The back shell of a toy's remote control holds two AA cells (14.5 x 50.5 mm at most), upright and side by side, and closes against a front shell at y = 0; 100,000 are needed a year. With x from the middle and z from the foot, the front shell has spigots 3.9 across and 0.9 high at (±20, 92) and (±13, 5) for 2.3 mm screws driven from behind; two contacts 11 wide, each with a tag 3.4 wide that passes the bay's floor to its lead, stand below the cells and one 26 wide above, all 0.4 thick, with springs of about 6 N a cell, and a door 34 wide lies at y = 16.7, with a hook 7 wide at its top and a screw at z = 9.3, kept in the door by a clip 4 across and 0.4 thick behind it. An infrared lamp with a 5.8 mm flange at z = 100.3 must withstand a push on its tip, and soft grips have 3 mm studs in the seam at z = 17 and 39 on both sides.

The cells set the shape. Their bay is 57.2 long, 30 wide and 14.6 deep, with its floor at y = 2.1. It stands out of the handle as a hump 36 wide. Contacts drop into slots 0.56 thick at its ends, which stay square so that the plates stand flat. A notch at the top takes the door's hook, and a post below takes its screw.

The hump leaves 3 mm at each side of the bay. I make that one solid wall, since two thin ones with a gap would need a fragile blade in the mould. It may show sink, to be watched on first shots. Elsewhere the shell is 1.5 thick and the bay's own walls 1.4. The round knobs on both sides at z = 76 are hollowed from the inside to a wall of 1.5. Solid ones would make the shell 4.4 thick, nearly three times its wall, so they would sink in plain sight and slow each shot. The front shell has the other half of each knob, and I ask its designer to hollow that to 1.5 too.

Four sleeves take the front's spigots and seat the screw heads 2.6 from the joint. Half of a pocket under the top, with a floor 1.2 thick, stops the lamp's flange, so a push doesn't reach its legs. Half holes in the seam take the studs. ABS is tough enough for a dropped handset and moulds all this in one piece.

CAD program (CadQuery, mm):

```python
"""Remote rear."""

import math
import cadquery as cq

LIMB_WALL = 1.5
DRAFT = math.tan(math.radians(0.7))
FLOOR_R, CORNER_R = 0.8, 0.7  # inside radii, half of a wall: round a pocket's floor, and where other walls meet
ROOT_R, SMALL_R = 0.5, 0.3  # at the roots of ribs and bosses; at those of thin shelves and flanges, and on a rib's edges
PLAY = 0.15  # at each side of the door's hook, and under the lamp's flange
PILOT_R, CLEAR_R, POST_R, WELL_R, SLEEVE_R = 0.92, 1.3, 2.4, 2.45, 3.6
SPIGOT_R, SPIGOT_H, SEAT = 1.95, 0.9, 2.6  # a post's spigot; the screw head's seat above the joint face
UPRIGHT = cq.Plane((0, 0, 0), (0, 0, 1), (0, 1, 0))  # rows: z, x from and to, y from and to, fullness
CELL_PITCH = 15
BAY_HALF = 28.6
BAY_DEEP = 14.6
BAY_WALL = 1.4
CONTACT_W = 11
TAG_W = 3.4
GUIDE_H = 8
HOOK_W = 7
HOOK_REACH = 1.5
DOOR_CLIP = (1.5, 4, 0.4)
REMOTE = dict(rows=[(-0.15, -21.5, 21.5, -8.7, 13, 3.2), (28, -23, 23, -9, 14, 3.2), (44, -21, 21, -9, 14, 3.2), (51, -20.7, 20.7, -9, 14, 3.2), (57, -25.5, 25.5, -9, 14, 3.3), (66, -30.3, 30.3, -9, 14, 3.4),
                    (77, -32, 32, -9, 14, 3.4), (88, -30.3, 30.3, -9, 13.5, 3.3), (97, -25, 25, -8.3, 11.5, 3), (103.6, -15, 15, -5, 6, 2.5)], start=4, at=UPRIGHT, count=30)
KEYS_Z = 76
EMITTER_Z = 100.3
EMITTER_PANEL = (13, 3.8)
EMITTER_POCKET_W, EMITTER_FLOOR, EMITTER_CHEEK, EMITTER_SLIT = 6.1, 1.2, 1, 1  # round its flange: width inside, thickness of floor and sides, the gap for its legs
REMOTE_SCREWS = [(20, 92), (-20, 92), (13, 5), (-13, 5)]
REMOTE_BAY, REMOTE_DOOR_SCREW_Z = cq.Plane((0, 2.1, 42.3), (0, 0, -1), (0, 1, 0)), 9.3
GRIP_STUDS = (17, 39)


def section(x, y0, y1, z1, n0, n1, mid):
    """The outline across X at x: y0 to y1 wide at height mid, and up to z1. n0, n1: fullness toward y0 and y1 (2 is an ellipse). It leans in by its draft."""
    y, half, high = (y0 + y1) / 2, (y1 - y0) / 2, z1 - mid
    lean, fine = 0.026 * abs(high), []
    for k in range(201):
        c, s = math.cos(k * math.pi / 200), math.sin(k * math.pi / 200) * (0 < k < 200)
        power = 2 / (n1 if c > 0 else n0)
        fine.append(cq.Vector(x, y + (half - lean * s ** power) * math.copysign(abs(c) ** power, c), mid + high * s ** power))
    run = [0]
    for a, b in zip(fine, fine[1:]):
        run.append(run[-1] + (b - a).Length)
    points = [fine[0]]
    for k in range(1, 16):
        s = run[-1] * k / 16
        i = sum(r <= s for r in run) - 1
        points.append(fine[i] + (fine[i + 1] - fine[i]) * ((s - run[i]) / (run[i + 1] - run[i])))
    points.append(fine[-1])
    ways = [cq.Vector(0, -lean, way * high).normalized() * (run[-1] / 16) for way in (1, -1)]
    arch = cq.Edge.makeSpline(points, tangents=ways, parameters=list(range(17)), scale=False)
    return cq.Wire.assembleEdges([arch, cq.Edge.makeLine(cq.Vector(x, y0, mid), cq.Vector(x, y1, mid))])


def rounded(row, depth):
    """Rows that close the start over depth: flat, with an edge of that radius."""
    x, y0, y1, z0, z1, *fullness = row
    out = []
    for f in (0.15, 0.3, 0.4, 0.5, 0.6, 0.7, 0.8, 0.87, 0.93, 0.97, 0.99, 1):
        edge = depth * (1 - f)
        out.append((x + depth * (1 - math.sqrt(1 - f * f)), y0 + edge, y1 - edge, z0 + edge, z1 - edge, *fullness))
    return out


def even(rows, count):
    """Rows at even steps, on curves that pass through the given ones and never overshoot them."""
    steps = [math.hypot(b[0] - a[0], max(abs(v - u) for u, v in zip(a[1:5], b[1:5]))) for a, b in zip(rows, rows[1:])]
    rates = [[(v - u) / h for u, v in zip(a, b)] for a, b, h in zip(rows, rows[1:], steps)]
    slopes = [rates[0], *([2 * p * q / (p + q) if p * q > 0 else 0 for p, q in zip(a, b)] for a, b in zip(rates, rates[1:])), rates[-1]]
    out = []
    for i in range(count):
        s, k = i * sum(steps) / (count - 1), 0
        while k < len(steps) - 1 and s > steps[k]:
            s, k = s - steps[k], k + 1
        t, h = s / steps[k], steps[k]
        out.append([(1 + 2 * t) * (1 - t) ** 2 * a + t * (1 - t) ** 2 * h * p + t * t * (3 - 2 * t) * b + t * t * (t - 1) * h * q for a, b, p, q in zip(rows[k], rows[k + 1], slopes[k], slopes[k + 1])])
    return out


def body(rows, start, at, count, wall=0):
    """The upper half of a smooth solid along X through rows (x, y0, y1, z0, z1, fullness), a little past the parting at z = 0; its ends lean in by their draft.
    wall: so far inside the skin (outside, if negative)."""
    rows = [(*row[:6], row[-1]) for row in rows]
    rows, wires = even(rounded(rows[0], start) + rows[1:], count), []
    for k, row in enumerate(rows):
        a, b = rows[max(k - 1, 0)], rows[min(k + 1, count - 1)]
        leans = [math.atan2((b[i] - a[i]) * (-1) ** i, b[0] - a[0]) for i in range(1, 5)]
        along = wall * math.sin(sum(leans) / 4)
        y0, y1, _, z1 = [row[i] - (-1) ** i * (wall - along * math.sin(t)) / math.cos(t) for i, t in enumerate(leans, 1)]
        wires.append(section(row[0] + along, y0, y1, z1, *row[5:], -(0.3 + 0.05 * wall)))
    first, last, lean = wires[0].Center().x + 0.1, wires[-1].Center().x - 0.1, 50 * DRAFT
    ends = [(first, 0), (first + lean, -50), (last - lean, -50), (last, 0), (last - lean, 50), (first + lean, 50)]
    between = cq.Workplane("XZ", origin=(0, 100, 0)).polyline(ends).close().extrude(200).val()
    return placed(cq.Solid.makeLoft(wires).intersect(between).clean(), at)


def placed(shape, at):
    return shape.moved(cq.Location(at))


def block(x0, x1, y0, y1, z0, z1):
    return cq.Solid.makeBox(abs(x1 - x0), abs(y1 - y0), abs(z1 - z0), cq.Vector(min(x0, x1), min(y0, y1), min(z0, z1)))


def turned(profile, at):
    """A profile of (radius, height) points, revolved about the plane's normal."""
    return placed(cq.Workplane("XZ").polyline(profile).close().revolve(360, (0, 0, 0), (0, 1, 0)).val(), at)


def pin(at, radius, z0, z1, draft=DRAFT):
    """A round boss or hole along the plane's normal: radius at z0, growing by its draft toward z1."""
    return turned([(0, z0), (radius, z0), (radius + draft * abs(z1 - z0), z1), (0, z1)], at)


def rectangle(length, width, z, radius=0):
    x, y = length / 2, width / 2
    face = cq.Face.makeFromWires(cq.Wire.makePolygon([cq.Vector(x, -y, z), cq.Vector(x, y, z), cq.Vector(-x, y, z), cq.Vector(-x, -y, z)], close=True))
    return (face.fillet2D(radius, face.Vertices()) if radius else face).outerWire()


def rib(at, length, width, z0, z1, draft=DRAFT, radius=0):
    """A rectangle on the plane, length by width at z0, growing by its draft toward z1."""
    more = draft * abs(z1 - z0)
    wires = [rectangle(length, width, z0, radius), rectangle(length + 2 * more, width + 2 * more, z1, radius and radius + more)]
    return placed(cq.Solid.makeLoft(wires, True), at)


def meeting_edges(result, bodies):
    """The edges along which the bodies meet."""
    edges = cq.Compound.makeCompound(result.Edges())
    return edges.cut(*[edge for shape in bodies for edge in shape.Edges()]).Edges()


def rooted(room, features, radius=ROOT_R):
    """What is left of a room when ribs, bosses or walls stand in it, with a radius round the root of each."""
    result = room.cut(*features)
    return result.fillet(radius, meeting_edges(result, [room, *features]))


def blended(skin, boss, radius=CORNER_R):
    """A body and what stands on it, with a radius where they meet; the radius ends at the parting."""
    result = skin.fuse(boss)
    return result.fillet(radius, [edge for edge in meeting_edges(result, [skin, boss]) if edge.positionAt(0.5).y > 0])


def dished(room, radius=FLOOR_R):
    """A room with a radius round its floor, the face that lies furthest back."""
    return room.fillet(radius, room.faces(">Y").Edges())


def rearward(x, z, y=0):
    return cq.Plane((x, y, z), (1, 0, 0), (0, 1, 0))


def butted(at, radius, u, v, height):
    """A post or sleeve that is joined fully to the wall or corner at (u, v) beside it."""
    return rib(cq.Plane(at.toWorldCoords((u / 2, v / 2, 0)), at.xDir, at.zDir), abs(u) + 2 * radius, abs(v) + 2 * radius, 0, height, radius=radius - 0.2)


def door_post(at):
    return rib(at, 2 * POST_R, 7.4, -9.5, 1, radius=1)


def door_pilot(at):
    _, outside, thick = DOOR_CLIP
    sunk = cq.Plane(at.toWorldCoords((0, 0, -thick - 0.1)), at.xDir, at.zDir)
    return [pilot(sunk, 7.5, 0), pin(at, outside / 2 + 0.4, -thick - 0.1, 0.1, 0)]


def pilot(at, depth, mouth):
    return turned([(0, -depth), (PILOT_R - DRAFT * (depth + mouth), -depth), (PILOT_R, mouth - 0.3), (PILOT_R + 0.2, mouth), (PILOT_R + 0.2, mouth + 0.1), (0, mouth + 0.1)], at)


def sleeve(at):
    return pin(at, SLEEVE_R, 0, 45)


def well(at):
    socket = SPIGOT_R + 0.1
    return turned([(0, -0.1), (socket + 0.3, -0.1), (socket, 0.3), (socket, SPIGOT_H + 0.1), (CLEAR_R, SPIGOT_H + 0.1), (CLEAR_R, SEAT), (WELL_R, SEAT), (WELL_R + 45 * DRAFT, SEAT + 45), (0, SEAT + 45)], at)


def cell_rows(count):
    return [(k - (count - 1) / 2) * CELL_PITCH for k in range(count)]


def contact_places(count):
    """In the bay's own axes x runs along the cells, down the handset. The cells lie head to foot, the first with its plus toward +x. Gives (end, y) of the end contacts and of the bridges."""
    rows = cell_rows(count)
    return [(1, rows[0]), ((-1) ** count, rows[-1])], [(-(-1) ** k, rows[k] + CELL_PITCH / 2) for k in range(count - 1)]


def bay_walls(count, grow=BAY_WALL):
    """The sides run into the floor with a radius; the ends stay square, as the contacts stand against them."""
    box = rib(cq.Plane.XY(), 2 * (BAY_HALF + grow), count * CELL_PITCH + 2 * grow, -grow, BAY_DEEP + 2)
    return box.fillet(CORNER_R + grow, box.edges("|X and <Z").Edges())


def bay(count):
    """The room for the cells, with dividers, slots for the contacts and holes for their tags."""
    ends, bridges = contact_places(count)
    plates = [(end, y, CONTACT_W) for end, y in ends] + [(end, y, CONTACT_W + CELL_PITCH) for end, y in bridges]
    place = lambda x, y: cq.Plane((x, y, 0), (1, 0, 0), (0, 0, 1))
    guides = [rib(place(end * BAY_HALF, 0), 3.1, 80, GUIDE_H, -1) for end in (1, -1)]
    dividers = [rib(place(0, y), 40, 1.2, 3, -1, radius=SMALL_R) for _, y in bridges]
    room = rooted(rooted(bay_walls(count, 0), guides), dividers)
    room = room.fuse(*[rib(place(end * (BAY_HALF - 0.28), y), 0.56, wide + 0.2, 0, GUIDE_H + ROOT_R + 0.1) for end, y, wide in plates]).clean()
    room = room.fuse(*[rib(place(end * (BAY_HALF - 1.3), y), 2.4, wide - 2.6, 0, GUIDE_H + ROOT_R + 0.1) for end, y, wide in plates]).clean()
    return room.fuse(*[block(end * (BAY_HALF - 1.1), end * BAY_HALF, y - TAG_W / 2 - 0.2, y + TAG_W / 2 + 0.2, -BAY_WALL - 0.1, 0) for end, y in ends]).clean()


def hook_notch(x, z, y):
    """Lets a door's hook through the bay's wall at height z, under the face at y."""
    return block(x - HOOK_W / 2 - 0.15, x + HOOK_W / 2 + 0.15, y - 3.1, y + 1, z - 0.5, z + BAY_WALL + 0.25)


def hook_seat(x, z, y):
    """Squares the inside corner above a hook's notch, so that its toe lies flat behind the inner face at y."""
    return block(x - HOOK_W / 2 - PLAY, x + HOOK_W / 2 + PLAY, y - 2 * CORNER_R, y, z + BAY_WALL, z + BAY_WALL + HOOK_REACH)


def remote_skin(wall):
    return body(**REMOTE, wall=wall)


def remote_pack(wall=0, side_wall=0):
    """The hump on the back that holds the cells; side_wall thickens its sides, so that they are one with those of the bay."""
    return rib(rearward(0, 41), 36 - 2 * (wall + side_wall), 72 - 2 * wall, REMOTE_BAY.origin.y + BAY_DEEP - wall, -1 - wall, radius=3.5 - wall)


def remote_seam_holes():
    """For the emitter and the studs of the grips."""
    return [pin(cq.Plane.XY(), 2.6, EMITTER_Z + 1.2, 110, 0), *(pin(cq.Plane((0, 0, z), (0, 1, 0), (s, 0, 0)), 1.6, 17.5, 26, 0) for z in GRIP_STUDS for s in (1, -1))]


def emitter_pocket():
    """Hangs under the top of the half. The emitter's flange stops on its floor, so that a push on the tip doesn't bend the legs."""
    high, deep = 6, 12
    at = rearward(0, EMITTER_Z - PLAY + high / 2)
    walls = rib(at, EMITTER_POCKET_W + 2 * EMITTER_CHEEK, high + 2 * EMITTER_FLOOR, EMITTER_SLIT / 2, deep, radius=SMALL_R + EMITTER_CHEEK)
    return walls.cut(rib(at, EMITTER_POCKET_W, high, 0, deep + 1, -DRAFT, SMALL_R)).clean()


def remote_half(room):
    knob = [(0, 30.8), (7, 30.8), (6.6, 33), (4.4, 33.6), (4, 34.6), (0, 34.9)]
    hollow = [(0, 28), (6, 28), (5.3, 31.8), (3.3, 32.3), (2.9, 33.2), (0, 33.4)]  # leaves the knob a wall of 1.5, so that it doesn't sink
    knob_places = [cq.Plane((0, 0, KEYS_Z), (0, -1, 0), (end, 0, 0)) for end in (1, -1)]
    panel = cq.Workplane(origin=(0, 0, EMITTER_Z)).ellipse(*EMITTER_PANEL).extrude(110 - EMITTER_Z).val()
    shell = blended(remote_skin(0), remote_pack()).clean()
    shell = shell.fuse(*[turned(knob, at) for at in knob_places]).clean()
    shell = shell.fuse(remote_skin(-0.6).intersect(panel).clean()).clean()
    shell = shell.cut(room).clean()
    shell = shell.cut(*[turned(hollow, at) for at in knob_places]).clean()
    shell = shell.intersect(block(-300, 300, 0, 300, -300, 300)).clean()
    return shell.cut(*remote_seam_holes()).clean()


face = REMOTE_BAY.origin.y + BAY_DEEP
joints, door = [rearward(*at) for at in REMOTE_SCREWS], rearward(0, REMOTE_DOOR_SCREW_Z, face)
room = rooted(remote_skin(LIMB_WALL).fuse(dished(remote_pack(LIMB_WALL, 0.5))), [placed(bay_walls(2), REMOTE_BAY)], CORNER_R)
room = rooted(room, [sleeve(at) for at in joints[:2]])
shell = remote_half(room.cut(emitter_pocket(), door_post(door), *[butted(at, SLEEVE_R, 0, 10, 20) for at in joints[2:]]))
shell = shell.cut(placed(bay(2), REMOTE_BAY), hook_notch(0, REMOTE_BAY.origin.z + BAY_HALF, face)).clean()
shell = shell.cut(hook_seat(0, REMOTE_BAY.origin.z + BAY_HALF, face - LIMB_WALL)).clean()
shell = shell.cut(*[well(at) for at in joints], *door_pilot(door)).clean()

result = cq.Workplane(obj=shell)
```
